The wagging tail of a toy dog is a bent wire, 1.6 mm thick, that rocks on a flat steel plate. Please design the bearing that holds it down.

The wire has a straight run of 13.3 mm between two bends; take the middle of that run as datum. It lies along the plate, 0.03 mm above it. The plate is 0.91 mm thick. At the datum it has two slots, 3.2 mm along the wire and 0.95 across, centred 1.23 mm to each side of the wire's axis. The plate's underside is free there. From 6 mm ahead of the datum it has a window, in which the wire's front end swings.

The wire rocks ±17° three times a second, against only 3 N mm, and should not rattle lengthwise. The hard case is a child: a 90 N pull lifts the wire 9 mm behind the datum. The bearing may bend then, but must not let the wire go. Dry, indoors, 50,000 a year.

A small channel over the wire is enough, since the plate already forms the floor. It is bent from 0.8 mm DC01, which the child's pull needs.

Inside it is 1.70 mm wide and 1.68 high, which leaves 0.1 mm of play sideways and 0.05 above the wire. It is 13 mm long, so it nearly fills the straight run, and the wire's own bends locate it lengthwise. Each side wall ends in a tab, 3 mm wide, that passes its slot and is turned outward under the plate.

The pull is the weak case. The wire pries up the channel's rear end with 1.2 x 90 = 108 N. The front feet press down with 117 N at the window's edge, so the two tabs together see about 225 N. Over 2 x 3 x 0.8 mm² that is 47 MPa of plain tension, which is fine. The turned-over toes decide the thickness. Each takes 112 N at its slot's outer edge, 0.45 mm from the middle of the tab, which makes 51 N mm. Its section of 3 x 0.8 mm bears 67 N mm even in soft DC01 of 140 MPa.

Strip of 0.46 mm would do for the wagging, but not for the child. Its thinner tabs stand 0.62 mm from the slot's edge, which makes 70 N mm, and a toe bears 44 N mm at DC01's highest yield point, 280 MPa, and 65 even at its highest tensile strength, 410 MPa. The toes would open and let the wire go. At 0.8 mm the tabs still pass their slots, with 0.15 mm to spare. That pull still has to be tested.

The part in CadQuery (millimetres):

```python
"""Saddle. X runs along the wire; the origin is on the underside of the roof, 0.85 mm above the wire's axis at the datum."""

import cadquery as cq

SADDLE_STRIP = 0.8   # strip thickness: this channel's, whose toes bear a child's pull
HEAVY = 0.91         # thickness of the plate that the tabs pass
TAB_R = 0.2          # inside radius: the tabs', turned over by hand
TAB = 3
TOE = 2.5
TAIL_WIRE = 1.6
SADDLE_LENGTH = 13
SADDLE_R = 0.3
SADDLE_GAP = TAIL_WIRE / 2 + 0.05

SADDLE_HIGH = TAIL_WIRE + 0.08

outside = SADDLE_GAP + SADDLE_STRIP
start = -SADDLE_HIGH - (HEAVY + 0.01 - TAB_R)   # height at which the tabs' bends start
toe_y = outside + TAB_R
toe_top = start - TAB_R
toe_bottom = toe_top - SADDLE_STRIP
tip = toe_y + TOE

# The channel: a roof and two legs, with round bends
space = (
    cq.Workplane("XY", origin=(0, 0, -SADDLE_HIGH))
    .box(SADDLE_LENGTH, 2 * SADDLE_GAP, SADDLE_HIGH, centered=(True, True, False))
    .edges("|X and >Z")
    .fillet(SADDLE_R)
)
channel = (
    cq.Workplane("XY", origin=(0, 0, -SADDLE_HIGH))
    .box(SADDLE_LENGTH, 2 * outside, SADDLE_HIGH + SADDLE_STRIP, centered=(True, True, False))
    .edges("|X and >Z")
    .fillet(SADDLE_R + SADDLE_STRIP)
    .cut(space)
)

# A tab below each leg, turned outwards and round-cornered at its tip
tab = (
    cq.Workplane("YZ")
    .moveTo(SADDLE_GAP, -SADDLE_HIGH)
    .lineTo(SADDLE_GAP, start)
    .tangentArcPoint((toe_y, toe_bottom), relative=False)
    .lineTo(tip, toe_bottom)
    .lineTo(tip, toe_top)
    .lineTo(toe_y, toe_top)
    .tangentArcPoint((outside, start), relative=False)
    .lineTo(outside, -SADDLE_HIGH)
    .close()
    .extrude(TAB / 2, both=True)
    .edges("|Z and >Y")
    .fillet(0.6)
)

result = channel.union(tab).union(tab.mirror("XZ"))
```
